We need the central body of a tiny servo, 500,000 a year. It places the gear train, motor and angle sensor. Origin: centre of the upper joint, z up. Covers of 20.2 x 8.5 mm meet it at z = 0 and -8.3.

On the centreline:
- x = -5.5: sensor, 6.2 dia x 2.4, bush 2.0 x 0.4, side key 1.0 wide, standing out 0.35 toward -x; front edge chamfered 0.3; front face at z = -1.8
- x = -1.3 and 2.8: fixed 0.8 mm steel pins, lower ends at z = -2.7 and -1.75
- x = 6.3: motor, 6 x 10, nose 3.0 x 0.5; front edge rounded 0.4; front face at z = -1.8

Gears on the two pins start at z = -1.0. The one at x = -1.3 has a gate mark, 0.8 to 1.7 mm from its axis, that may stand 0.3 mm below its underside. The gear on the sensor's shaft starts at -0.1 and brings a 30 N push down. Tooth forces reach 20 N.

A board, 11 x 6.9 x 0.8, lies centred at x = -2.4, underside at -8.3. Two 1 mm screws pass at (9, 3.15) and (-9, -3.15). Three 0.9 mm cores leave the -x end at z = -9.85, through a notch in the lower cover, 3 mm wide with its floor at z = -10.3. Expect grease and damp air.

Every gear centre depends on this piece, so one 0.65 mm floor carries all four axes. The pins press into 0.78 mm holes, which bosses close from below. The sensor's bush and the motor's nose sit in pilots with 0.02 mm of play, and looser pockets leave room for glue. The floor thins to 0.35 mm in one spot, about 0.5 x 2 mm, where the groove for a gear's gate mark overlaps the sensor's pocket; no gear bears there.

Two collars and a 240 degree pad rise from the floor, so gears rub on small faces. The pad is about 4 mm², so 30 N presses with about 7.5 MPa.

I injection mould it in PA6, which is tough and fills the 0.7 mm walls. Everything draws along z, with half a degree of draft on the walls. The long screw holes widen from the middle toward both ends, so two core pins can meet there.

The corners without screws are cored and carry pegs, 1.1 mm below and 0.9 mm above, for the covers. An upper lip helps to set the top cover sideways. Ribs locate the board, and a tongue at the lower rim squeezes the cores by 0.2 mm.

The model, in build123d:

```python
"""Middle case."""

import math
from collections import namedtuple
from build123d import *

CASE_L, CASE_W, CORNER_R = 20.2, 8.5, 0.7
WALL, GEAR_WALL = 0.7, 0.6  # the thinner one round the gate's groove and under the pins
DRAFT = 0.5
EDGE_R = 0.2
INSIDE_R = 0.15
SEAM_Z = -8.3
FIT = 0.05  # a side, where one part enters another
PILOT_PLAY = 0.02  # on the diameter, where a pilot sets the centres of gears
FLOAT = 0.12  # room for shrinkage, each way along the case, where the top cover meets the peg, the lip and the short pin
CLEAR = 0.1  # between faces that must not bear on each other
LEAD_IN, FINE_LEAD_IN = 0.1, 0.05  # chamfers of small bores and pins
FLOOR_Z, CEILING_Z = -1.15, -1.8  # upper and under side of the gear floor, which is sunk into the middle case
LIP_Z, LIP_X = 0.8, 8.7  # a lip at the motor's end of that floor
SCREW_X, SCREW_Y = 9.0, 3.15
SCREW_HOLE = 1.1
COLUMN_R = 1.0
PEG_D, TOP_PEG_D, PEG_H = 1.1, 0.9, 1.0
SCREWS = [(SCREW_X, SCREW_Y), (-SCREW_X, -SCREW_Y)]
BOTTOM_PEG, TOP_PEG = PEGS = [(SCREW_X, -SCREW_Y), (-SCREW_X, SCREW_Y)]
TIP_CLEARANCE = 0.15
BACKLASH = 0.05
GearPair = namedtuple("GearPair", "module pinion wheel shift addendum backlash tip_clearance", defaults=(BACKLASH, TIP_CLEARANCE))
MESH_1 = GearPair(0.2, 8, 27, 0.3, 0.9, backlash=0.2, tip_clearance=0.25)
MESH_2 = GearPair(0.2, 9, 32, 0.35, 0.85)
MESH_5 = GearPair(0.35, 7, 17, 0.25, 0.95)
SECOND_FACE = 0.65
PIN_PRESS = 0.02
WHEEL_GAP = 0.25
FLOOR_GAP = 0.15
END_PLAY = 0.04
LEVEL_1 = FLOOR_Z + FLOOR_GAP  # undersides of the two lowest levels of wheels
LEVEL_2 = LEVEL_1 + SECOND_FACE + WHEEL_GAP
GATE_GROOVE_D, GATE_GROOVE_DEPTH = 3.6, 0.3
PIN_D = 0.8
SHORT_PIN_L = 6
LONG_PIN_Z = -2.7
SHORT_PIN_Z = -1.75
COLLAR_D, FLOOR_COLLAR_D = 1.8, 1.4
THRUST_PAD_R, THRUST_PAD_W, THRUST_PAD_ARC = 1.1, 0.7, 240  # under the third gear, which is on the sensor's shaft; open toward the second, which is the lower one on the long pin


def centres(mesh):
    return mesh.module * (mesh.pinion + mesh.wheel) / 2


OUTPUT_X = -5.5
LONG_PIN_X = OUTPUT_X + centres(MESH_5)
SHORT_PIN_X = LONG_PIN_X + centres(MESH_2)
MOTOR_X = SHORT_PIN_X + centres(MESH_1)
MOTOR_D = 6
MOTOR_NOSE_D = 3.0
MOTOR_POCKET_DEPTH = 3.0
GLUE_PLAY = 0.1
POT_D = 6.2
POT_BUSH_D = 2.0
POT_KEY_W = 1.0
POT_KEY_H = 0.35
POT_POCKET_DEPTH, CRADLE_WALL, POCKET_LEAD_IN, POCKET_CORNER = 2.2, 0.7, 0.3, 0.25
BOARD_X = -2.4
BOARD_L = 11.0
BOARD_T = 0.8
BOARD_TOP = SEAM_Z + BOARD_T
RIB_X, RIB_Y, RIB_W = 0.3, 3.0, 0.6  # ribs on the wide walls hold the board by its edges
CORE_D = 0.9
LEAD_Z, LEAD_NOTCH_W, LEAD_PINCH = -9.85, 3.0, 0.2


def case_outline():
    with BuildSketch() as outline:
        RectangleRounded(CASE_L, CASE_W, CORNER_R)
    return outline.sketch


def rib_outline(x, side):
    """A rib on a wide wall."""
    with BuildSketch() as outline:
        with Locations((x, side * RIB_Y)):
            Rectangle(RIB_W, (CASE_W - WALL) / 2 - RIB_Y, align=(Align.CENTER, Align.MIN if side > 0 else Align.MAX))
    return outline.sketch


def room_outline(inset=0.0, column_r=COLUMN_R, width=CASE_W - 2 * WALL):
    """The inside of the case, with a screw column in each corner."""
    with BuildSketch() as outline:
        Rectangle(CASE_L - 2 * WALL - 2 * inset, width - 2 * inset)
        with GridLocations(2 * (SCREW_X + column_r), 2 * (SCREW_Y + column_r), 2, 2):
            RectangleRounded(4 * column_r + 2 * inset, 4 * column_r + 2 * inset, column_r + inset, mode=Mode.SUBTRACT)
    return outline.sketch


def drafted(outline, z, height, end_r=0.0):
    """A prism from z, up or down, that narrows by the draft; end_r rounds the edges of its far end."""
    with BuildPart() as prism:
        extrude(at_height(z) * outline, amount=height, dir=(0, 0, 1))
        sides = [face for face in prism.faces() if abs(face.normal_at().Z) < 0.5]
        draft(sides, Plane.XY.offset(z), math.copysign(DRAFT, height))
        if end_r:
            fillet(prism.faces().sort_by(Axis.Z)[-1 if height > 0 else 0].edges(), end_r)
    return prism.part


def sector(r0, r1, middle, arc):
    """Part of a ring round the origin."""
    with BuildSketch() as outline:
        with BuildLine():
            inner = CenterArc((0, 0), r0, middle - arc / 2, arc)
            outer = CenterArc((0, 0), r1, middle - arc / 2, arc)
            Line(inner @ 0, outer @ 0)
            Line(inner @ 1, outer @ 1)
        make_face()
    return outline.sketch


def at_height(z, x=0.0):
    return Pos(x, 0, z)


def mouths(part, diameter, *heights):
    """The round edges of that diameter at those heights."""
    rounds = part.edges().filter_by(GeomType.CIRCLE)
    return [e for e in rounds if abs(2 * e.radius - diameter) < 1e-3 and any(abs(e.arc_center.Z - z) < 1e-3 for z in heights)]


UP = (Align.CENTER, Align.CENTER, Align.MIN)
DOWN = (Align.CENTER, Align.CENTER, Align.MAX)

with BuildPart() as case:
    add(drafted(case_outline(), SEAM_Z, -SEAM_Z))
    add(drafted(room_outline(), SEAM_Z, CEILING_Z - SEAM_Z, INSIDE_R), mode=Mode.SUBTRACT)
    # the gears' well ends at a lip, which sets the top cover across the case together with the peg, and stands clear of its end wall
    with BuildSketch(mode=Mode.PRIVATE) as well:
        add(room_outline())
        split(bisect_by=Plane.YZ.offset(LIP_X), keep=Keep.BOTTOM)
    add(drafted(well.sketch, 0, FLOOR_Z, INSIDE_R), mode=Mode.SUBTRACT)
    with BuildPart() as lip:
        with BuildSketch():
            with Locations((LIP_X, 0)):
                Rectangle(CASE_L / 2 - WALL - FLOAT - LIP_X, 2 * (SCREW_Y - COLUMN_R - PILOT_PLAY), align=(Align.MIN, Align.CENTER))
        extrude(amount=LIP_Z)
        chamfer(lip.edges().group_by(Axis.Z)[-1], LEAD_IN)
    # the gears rest on two collars and a pad; a push on the output goes through the third gear's hub into that pad
    with Locations((LONG_PIN_X, 0, FLOOR_Z), (SHORT_PIN_X, 0, FLOOR_Z)):
        Cylinder(FLOOR_COLLAR_D / 2, FLOOR_GAP - END_PLAY, align=UP)
    with BuildPart() as pad:
        ring = sector(THRUST_PAD_R, THRUST_PAD_R + THRUST_PAD_W, 180, THRUST_PAD_ARC)
        extrude(at_height(FLOOR_Z, OUTPUT_X) * ring, amount=LEVEL_2 - END_PLAY - FLOOR_Z, dir=(0, 0, 1))
        fillet(pad.edges().group_by(Axis.Z)[-1].filter_by(GeomType.LINE), EDGE_R)
    # a groove round the long pin's collar clears the second gear's gate; the floor steps down under it, except over the potentiometer's pocket
    with Locations((LONG_PIN_X, 0, CEILING_Z)):
        Cylinder(GATE_GROOVE_D / 2 + GEAR_WALL, GATE_GROOVE_DEPTH, align=DOWN)
    with BuildSketch(Plane.XY.offset(FLOOR_Z)):
        with Locations((LONG_PIN_X, 0)):
            Circle(GATE_GROOVE_D / 2)
            Circle(FLOOR_COLLAR_D / 2, mode=Mode.SUBTRACT)
    extrude(amount=-GATE_GROOVE_DEPTH, mode=Mode.SUBTRACT)
    # a boss under each pin's seat
    for x, pin_z in ((LONG_PIN_X, LONG_PIN_Z), (SHORT_PIN_X, SHORT_PIN_Z)):
        with Locations((x, 0, CEILING_Z)):
            Cylinder(COLLAR_D / 2, CEILING_Z - pin_z + GEAR_WALL, align=DOWN)
    # pockets for the potentiometer and the motor
    for x, bore, depth in ((OUTPUT_X, POT_D + GLUE_PLAY, POT_POCKET_DEPTH), (MOTOR_X, MOTOR_D + GLUE_PLAY, MOTOR_POCKET_DEPTH)):
        with BuildPart() as cradle:
            with BuildSketch(Plane.XY.offset(CEILING_Z)):
                with Locations((x, 0)):
                    Circle(bore / 2 + CRADLE_WALL)
                    Rectangle(CASE_W, CASE_W, align=(Align.MIN if x > 0 else Align.MAX, Align.CENTER))
                RectangleRounded(CASE_L - WALL, CASE_W - WALL, CORNER_R, mode=Mode.INTERSECT)
            extrude(amount=-depth)
            with BuildPart(mode=Mode.SUBTRACT) as pocket:
                with Locations((x, 0, CEILING_Z)):
                    Cylinder(bore / 2, depth, align=DOWN)
                chamfer(mouths(pocket, bore, CEILING_Z), POCKET_CORNER)
            chamfer(mouths(cradle, bore, CEILING_Z - depth), POCKET_LEAD_IN)
        add(pocket.part, mode=Mode.SUBTRACT)
    with Locations((OUTPUT_X, 0, CEILING_Z)):
        Box(POT_D / 2 + POT_KEY_H + GLUE_PLAY, POT_KEY_W + GLUE_PLAY, POT_POCKET_DEPTH, align=(Align.MAX, Align.CENTER, Align.MAX), mode=Mode.SUBTRACT)
    # the floor centres the potentiometer by its bush and the motor by its nose, and the pins are pressed into it
    for x, pilot_d in ((OUTPUT_X, POT_BUSH_D), (MOTOR_X, MOTOR_NOSE_D)):
        with Locations((x, 0, FLOOR_Z)):
            Hole((pilot_d + PILOT_PLAY) / 2, FLOOR_Z - CEILING_Z)
        chamfer(mouths(case, pilot_d + PILOT_PLAY, CEILING_Z), LEAD_IN)
    with Locations((LONG_PIN_X, 0, LONG_PIN_Z), (SHORT_PIN_X, 0, SHORT_PIN_Z)):
        Cylinder((PIN_D - PIN_PRESS) / 2, SHORT_PIN_L, align=UP, mode=Mode.SUBTRACT)
    chamfer(mouths(case, PIN_D - PIN_PRESS, LEVEL_1 - END_PLAY), FINE_LEAD_IN)
    # the board lies against four ribs, between the columns and two longer ribs
    for x, end_z in (
        (COLUMN_R - SCREW_X + RIB_W / 2 - CLEAR, BOARD_TOP),
        (RIB_X, BOARD_TOP),
        (BOARD_X + BOARD_L / 2 + CLEAR + RIB_W / 2, SEAM_Z),
    ):
        add([drafted(rib_outline(x, side), CEILING_Z, end_z - CEILING_Z) for side in (1, -1)])
    # a tongue closes the bottom cover's notch and grips the lead
    with BuildPart() as tongue:
        with Locations((WALL / 2 - CASE_L / 2, 0, SEAM_Z)):
            Box(WALL, LEAD_NOTCH_W - 2 * FIT, SEAM_Z - LEAD_Z - CORE_D / 2 + LEAD_PINCH, align=DOWN)
        fillet(tongue.edges().group_by(Axis.Z)[0].filter_by(Axis.Y), INSIDE_R)
    # the long holes widen from the middle toward both ends
    mouth_d = SCREW_HOLE - SEAM_Z * math.tan(math.radians(DRAFT))
    with Locations(*[(x, y, SEAM_Z / 2) for x, y in SCREWS]):
        Cone(SCREW_HOLE / 2, mouth_d / 2, -SEAM_Z / 2, align=UP, mode=Mode.SUBTRACT)
        Cone(mouth_d / 2, SCREW_HOLE / 2, -SEAM_Z / 2, align=DOWN, mode=Mode.SUBTRACT)
    chamfer(mouths(case, mouth_d, SEAM_Z), LEAD_IN)
    # the other two columns are cored from one end and carry a peg at the other
    core_l = -SEAM_Z - WALL
    tip_d = mouth_d - 2 * core_l * math.tan(math.radians(DRAFT))
    with Locations(BOTTOM_PEG):
        Cone(tip_d / 2, mouth_d / 2, core_l, align=DOWN, mode=Mode.SUBTRACT)
    with Locations((*BOTTOM_PEG, SEAM_Z)):
        Cylinder(PEG_D / 2, PEG_H, align=DOWN)
    with Locations((*TOP_PEG, SEAM_Z)):
        Cone(mouth_d / 2, tip_d / 2, core_l, align=UP, mode=Mode.SUBTRACT)
    with Locations(TOP_PEG):
        Cylinder(TOP_PEG_D / 2, PEG_H, align=UP)
    chamfer(mouths(case, PEG_D, SEAM_Z - PEG_H) + mouths(case, TOP_PEG_D, PEG_H), EDGE_R)

result = case.part
```
